Design the inner arm of a small scissor lift. Its lower end swings on the frame, its middle is joined to a cross shaft, and its upper end carries a roller under the deck.

From the middle, x toward the roller: a 15.03 mm pin at −210 and a 20.04 mm shaft seat at 0, both held fast in the arm, and a roller stud of 8 mm at +210. A 10 mm safety pin at +52 must stand over the folded partner arm. A tie, 25 × 8 in section, meets the inner face at +117, with M5 threads 14 mm apart.

The arm runs in a 13 mm gap between the deck's track and the frame, and needs a 1 mm bush flange and 0.4 mm of float on the frame's side.

If the deck jams, the roller bears 0.6 kN with the arm 14° from level, and 3.2 kN runs through its lower half. Two per lift, 1,600 a year.

A 13 mm gap less flange and float leaves 11.6 mm. I make the arm 10 mm thick, which keeps 1.6 mm to the track. It is laser-cut from thicker S355 plate and faced on both flanks, since its thickness sets the float.

The middle bore is the weak section. The roller's 0.6 kN × 204 mm = 122 N m acts on a 32 mm wide bar with a 20 mm hole, 1,290 mm³, and gives 95 MPa. The thrust adds at most 3,200/120 = 27 MPa there. That is about a third of the steel's yield.

The seats of 15, 20, 10 and 8 mm are reamed in one set-up, with lead-ins on the inner face, where pins and stud enter. Two countersunk holes at +117 ± 7 sink the tie's screws flush with the outer face. The arm has no further holes, since nothing else in the lift is screwed to it or passes through it. Even a pair of 3 mm holes would be 3,200 needless drillings a year.

CAD program (CadQuery, mm):

```python
"""Inner arm. About its middle pivot: x along it toward the deck, z outward from its inner face."""

import cadquery as cq
from math import asin, sin

RIGHT = 1
LEFT = -1
SIDES = (RIGHT, LEFT)
CLEARANCE = {3: 3.4, 4: 4.5, 5: 5.5, 6: 6.6, 8: 8.4}
SUNK_HEAD = {3: 6.72, 5: 11.2}  # ISO 10642
LEAD_IN = 0.5
PIN_D = 15
SHAFT_SEAT = 20
ARM_LENGTH, ARM_T, OUTER_ARM_W, INNER_ARM_W = 420, 10, 36, 32
LOW_Z = 152
HIGH_Z = 254
FOLD = asin((HIGH_Z - LOW_Z) / ARM_LENGTH)
INNER_TIE = (117, 25, 8, 7)
REST_PIN, REST_GAP = (10, 32), 1.5  # it stands clear of the folded outer arm, so that the stop pads take the load
REST_AT = ((OUTER_ARM_W + REST_PIN[0]) / 2 + REST_GAP) / sin(2 * FOLD)
FOLLOWER = (19, 11, 8, 20)  # KR19: roller, width, stud, stud length


arm = cq.Workplane("XY").slot2D(ARM_LENGTH + INNER_ARM_W, INNER_ARM_W).extrude(ARM_T)
for x, d in ((-ARM_LENGTH / 2, PIN_D), (0, SHAFT_SEAT), (REST_AT, REST_PIN[0]), (ARM_LENGTH / 2, FOLLOWER[2])):
    arm = arm.faces("<Z").workplane(origin=(x, 0, 0)).cskHole(d, d + 2 * LEAD_IN, 90)
arm = (
    arm.faces(">Z")
    .workplane(origin=(INNER_TIE[0], 0, ARM_T))
    .pushPoints([(way * INNER_TIE[3], 0) for way in SIDES])
    .cskHole(CLEARANCE[5], SUNK_HEAD[5], 90)
)

result = arm
```
